This is the moving beam of a drone's cargo release: it carries 1,770 N from a link of 12 mm wire and must drop it when a latch turns away. From the beam's pivot, an 8 mm shoulder screw, the load hangs 28 mm to the side, and the latch, a 10 mm half shaft cut 1.4 mm past its middle, has its axis 28 mm to the same side and 45 mm up. The link must rest 43 mm below the pivot on a bow, whose fixed other half begins 35.4 mm to the side. Pivot and latch sit in a slot 10.6 mm wide, the beam may open by 44 degrees, and it works outdoors with little care; 500 are needed a year.

Because the load hangs beside the pivot, it opens the beam by itself; no spring is needed. The tail presses on the latch with 1,770 x 28 / 52.8 = 940 N, and its end reaches 1.1 mm past the contact. At 44 degrees open, the bow is steep enough for the link to slide off.

The bow's section is 8.4 mm in the plane of bending and 15 mm across it, rounded for the link. In the upright leg the load acts at 24 mm: 42.5 N m / 120 mm³, plus direct pull and the bend's curvature, is about 420 MPa. That calls for 42CrMo4, hardened through to 46 HRC, where it is a third of yield.

Forging gives the curved bow directly. Only the head is machined: faced to 10 mm for the slot, with the tail milled and the eye reamed to 8.03 mm. The tip stays as forged, 6.2 mm past the load line and 1.2 mm from the fixed half. Zinc flake protects it without the hydrogen risk of electroplating.

The part in build123d (millimetres):

```python
"""Hook. The load beam of a cargo hook. The load hangs beside its pivot, so 1770 N press the tail on the sear with 940 N, and throw the beam open when the sear turns away.
Its tip then slopes by 44 degrees, and sheds the link even dry. It is shut by hand, with the link laid on it. The hardened bow works at 420 MPa, a third of its yield.
It is drawn flat: x runs to the side from the load line, and y, called z in the notes below, runs up. The pivot is at (-28, 255)."""

from math import asin, atan2, degrees, hypot, radians, sqrt, tan
from build123d import *

CUT = Mode.SUBTRACT
X, Y, Z = Vector(1, 0, 0), Vector(0, 1, 0), Vector(0, 0, 1)
BOTH = (1, -1)
FORGE_DRAFT = 3
STEEL_DRAFT = 5


def mirrored(half):
    """A closed outline from its right half."""
    return [*(p for p in half if p[0]), *((-u, *rest) for u, *rest in reversed(half) if u)]


RELEASE_D = 98
RELEASE_Z = (246, 343)
RELEASE_WALL = 3
YOKE_TOP = RELEASE_Z[1] - RELEASE_WALL
BOW_X, BOW_Z, BOW_TOP, BOW_SECTION, HOOK_THICK = 24, 208, 240.5, (8.4, 15), 10  # the bow's middle line: legs and lowest point
BOW_BEND, HOOK_TIP = 22, 6.2  # the bow's left half is the load beam
HOOK_PIVOT = (-28, 255)
HOOK_EYE = 8.03
HOOK_OPEN = 44
HORN_PINS, HORN_GAP = [(28, 253), (28, 265)], 1.2  # the bow's right half is fixed; both tips stay as forged
HORN_SLOPE, HORN_LIFT = 40, 1.3  # the horn rises from its tip, whose underside is flush with the beam's
SEAR_Z = 300
SEAR_D = 10
SEAR_BITE = 1.1
SEAR_REACH = hypot(HOOK_PIVOT[0], SEAR_Z - HOOK_PIVOT[1])
SEAR_BEARING = degrees(atan2(SEAR_Z - HOOK_PIVOT[1], -HOOK_PIVOT[0]))
TAIL_BEARING, TAIL_LENGTH = SEAR_BEARING + degrees(asin(SEAR_D / 2 / SEAR_REACH)), sqrt(SEAR_REACH ** 2 - SEAR_D ** 2 / 4) + SEAR_BITE


def discs(spots, d, mode=Mode.ADD):
    with Locations(*spots):
        Circle(d / 2, mode=mode)


def outline(points, r=0, mode=Mode.ADD):
    """A polygon whose corners have the radius r, or the one that a point gives as its third number."""
    if sum(a[0] * b[1] - a[1] * b[0] for a, b in zip(points, [*points[1:], points[0]])) < 0:
        points = points[::-1]
    face = Face(Wire.make_polygon([p[:2] for p in points]))
    for p in points:
        if radius := p[2] if len(p) > 2 else r:
            face = face.fillet_2d(radius, [face.vertices().sort_by_distance((*p[:2], 0))[0]])
    add(face, mode=mode)


def block(x0, x1, y0, y1, z0, z1, mode=Mode.ADD):
    with Locations(((x0 + x1) / 2, (y0 + y1) / 2, (z0 + z1) / 2)):
        Box(abs(x1 - x0), abs(y1 - y0), abs(z1 - z0), mode=mode)


def drafted(plane, points, high, edge=0, both=False, draft=FORGE_DRAFT, mode=Mode.ADD):
    """A block that leaves a die: it narrows from its outline on that plane, and its top edge is rounded."""
    with BuildPart(mode=Mode.PRIVATE) as part:
        with BuildSketch():
            outline(points)
        extrude(amount=high, taper=draft)
        if edge:
            fillet(part.edges().group_by(Axis.Z)[-1], edge)
        if both:
            mirror(about=Plane.XY)
    add(plane * part.part, mode=mode)


def drafted_end(at, out, pull=Z, draft=FORGE_DRAFT):
    """Ends a forging at a point of its parting, with draft toward both dies."""
    for k in BOTH:
        split(bisect_by=Plane(at, z_dir=out + pull * k * tan(radians(draft))), keep=Keep.BOTTOM)


def along_tail(along, aside=0, opened=0):
    """(x, z) of a place measured from the hook's pivot, along and beside the flank of its tail."""
    return tuple(Vector(HOOK_PIVOT) + Vector(along, aside).rotate(Axis.Z, TAIL_BEARING - opened))[:2]


def bow_forging(side):
    """Half the round bow, in (x, z) and parted on its middle, with the flat head of the load beam (-1) or of the horn (1)."""
    (wide, deep), (x, z), tip = BOW_SECTION, HOOK_PIVOT, HOOK_TIP + HORN_GAP * (side > 0)
    flank, stop = wide / 2 - deep / 2 * tan(radians(STEEL_DRAFT)), lambda along: (*along_tail(along, 0, HOOK_OPEN), 2.5)
    head = [(x + 11, z + 6, 8), (*along_tail(40, -2), 8), (*along_tail(TAIL_LENGTH + 2, -2), 2.5), (*along_tail(TAIL_LENGTH + 0.5, 8.5), 2.5), (x - 11, z + 4, 12)] if side < 0 else \
           [(HORN_PINS[0][0] - 8, HORN_PINS[0][1] + 5, 4), stop(43), stop(69), (HORN_PINS[0][0] + 8, RELEASE_Z[0], 5)]
    slope, lift = (0, 0) if side < 0 else (HORN_SLOPE, HORN_LIFT)
    floor = lambda at: (at, BOW_Z + lift + (at - tip) * tan(radians(slope)))
    with BuildPart() as part:
        with BuildLine() as middle:
            FilletPolyline(floor(tip - side * wide / 2), floor(side * BOW_X), (side * BOW_X, RELEASE_Z[0] + 4), radius=BOW_BEND)
        with BuildSketch(Plane(floor(tip - side * wide / 2), x_dir=Y.rotate(Axis.Z, slope), z_dir=X.rotate(Axis.Z, slope))):
            outline(mirrored([(flank, -deep / 2, 3.6), (wide / 2, 0), (flank, deep / 2, 3.6)]))
        sweep(path=middle.wire())
        drafted_end((tip, 0, 0), -side * X, draft=STEEL_DRAFT)
        drafted_end((0, RELEASE_Z[0] + 3, 0), Y, draft=30)
        drafted(Plane.XY, [(side * (BOW_X + 3), BOW_TOP - 7, 2.2), (side * (BOW_X - 3), BOW_TOP - 7, 2.2), *head], HOOK_THICK / 2 + 1, 1.5, both=True, draft=STEEL_DRAFT)
    return part.part


def head_faces():
    for k in BOTH:
        block(-RELEASE_D, RELEASE_D, BOW_TOP, YOKE_TOP, k * HOOK_THICK / 2, k * HOOK_THICK, CUT)


with BuildPart() as part:
    add(bow_forging(-1))
    head_faces()
    with BuildSketch():
        outline([along_tail(28, -8), (*along_tail(41), 8), along_tail(TAIL_LENGTH), along_tail(TAIL_LENGTH - 2.5, 13), along_tail(TAIL_LENGTH + 9, 13), along_tail(TAIL_LENGTH + 9, -8)])
        discs([HOOK_PIVOT], HOOK_EYE)
    extrude(amount=HOOK_THICK, both=True, mode=CUT)

result = part.part
```
